When a syringe pump withdraws, the plunger's button must be pulled back. This part traps it against the carriage. Millimetres: x from the centre, z from the deck, y back from the carriage's front face.
- Carriage: 76 wide, 22.2 long. Shoulders at z46.5 outside x±23.2, with front edges chamfered 1.5. M4 thumbscrews at x±30.5, y11.1.
- Buttons up to 6 thick; the part is set to each without tools.
- Plunger stems drop in from above: from 4.5 mm wide with the axis at z29, to 22 mm with the axis at z46.
- Guide rods: 9.49 diameter, x±29, z31. Lead screw: 7.94 diameter, z13. Neither may be touched.
- Behind the carriage, a cover 42 high must pass underneath.
- Pull: up to 75 N from vacuum and seal friction.
- Drips and ethanol. Needed: 1000 a year.

The bracket has to slide by the button's thickness and then hold 75 N. Two ears folded back over the carriage do both. Their slots are 4.5 mm wide and 10 mm long, which gives the M4 thumbscrews 6 mm of travel.

The upright plate has a stepped notch, 7 mm wide at the bottom and 26.6 mm at the top. Small stems sit low and large ones high, so the notch widens upward in steps and leaves metal close beside the stem, where the button bears.

The plate must pass between the rods, so it is 46 mm wide there and clears each by 1.3 mm. It joins the ears only above them, through strips about 5 mm high. With half the pull 10.4 mm away, each strip sees 37.5 x 10.4 / 1.9 = about 205 MPa. Stainless 420, 1.5 mm thick and hardened to 45 HRC, carries that with a good margin.

It is laser-cut and bent while soft, at an inside radius of 2.25 mm, or 1.5 thicknesses, then hardened and blackened. Slits beside the ears keep the bends clear of the plate.

The model, in build123d:

```python
"""Plunger bracket."""

from build123d import *

SHEET_T = 1.5
BEND_R = 2.25
PUSHER_W = 76
PUSHER_L = 22.2
PUSHER_H = 48
EAR_SCREW_X = 30.5
BRACKET_TRAVEL, BRACKET_SLOT, BRACKET_BOTTOM = 6, 4.5, 21.5
EAR_IN, EAR_L, EAR_BOTTOM, RELIEF_Z, WEB_X = 23.7, 24, 39, 43.5, 22.2
NOTCH = [(13.3, 42), (11, 37), (6.5, 30), (3.5, 25.5)]  # half width and floor of each step
CUT = Mode.SUBTRACT


def bent(plane, points, thick, radius):
    """Section of sheet whose middle follows the points, bent at the inner radius."""
    with BuildSketch(plane) as section:
        with BuildLine():
            FilletPolyline(*points, radius=radius + thick / 2)
        trace(line_width=thick)
    return section.sketch


def plunger_plate():
    """The plunger bracket's upright face, as far as its bends."""
    bend = PUSHER_H - SHEET_T - BEND_R
    with BuildSketch() as face:
        Polygon((0, BRACKET_BOTTOM), (WEB_X + 0.8, BRACKET_BOTTOM), (WEB_X + 0.8, EAR_BOTTOM), (PUSHER_W / 2, EAR_BOTTOM), (PUSHER_W / 2, bend), (EAR_IN, bend),
                (EAR_IN, RELIEF_Z), (WEB_X, RELIEF_Z), (WEB_X, PUSHER_H), (0, PUSHER_H), align=None)
        for x, z in NOTCH:
            with Locations((0, z)):
                Rectangle(2 * x, PUSHER_H, align=(Align.CENTER, Align.MIN), mode=CUT)
        corners = [(NOTCH[0][0], PUSHER_H), (NOTCH[2][0], NOTCH[1][1]), (WEB_X + 0.8, BRACKET_BOTTOM), (WEB_X + 0.8, EAR_BOTTOM)]
        fillet([face.vertices().sort_by_distance(at)[0] for at in corners], 2.3)
        mirror(about=Plane.YZ)
    return face.sketch


y, z, wide = -SHEET_T / 2, PUSHER_H - SHEET_T / 2, PUSHER_W / 2 - EAR_IN
with BuildPart() as bracket:
    extrude(Plane.XZ * plunger_plate(), amount=SHEET_T, dir=(0, -1, 0))
    for x in (-PUSHER_W / 2, EAR_IN):
        extrude(bent(Plane.YZ.offset(x), [(y, RELIEF_Z), (y, z), (EAR_L, z)], SHEET_T, BEND_R), amount=wide, dir=(1, 0, 0))
    with BuildSketch(Plane.XY.offset(PUSHER_H)):
        with Locations((0, (PUSHER_L + BRACKET_TRAVEL) / 2)), GridLocations(2 * EAR_SCREW_X, 0, 2, 1):
            SlotOverall(BRACKET_TRAVEL + 4, BRACKET_SLOT, rotation=90)
    extrude(amount=-SHEET_T, mode=CUT)

result = bracket.part
```
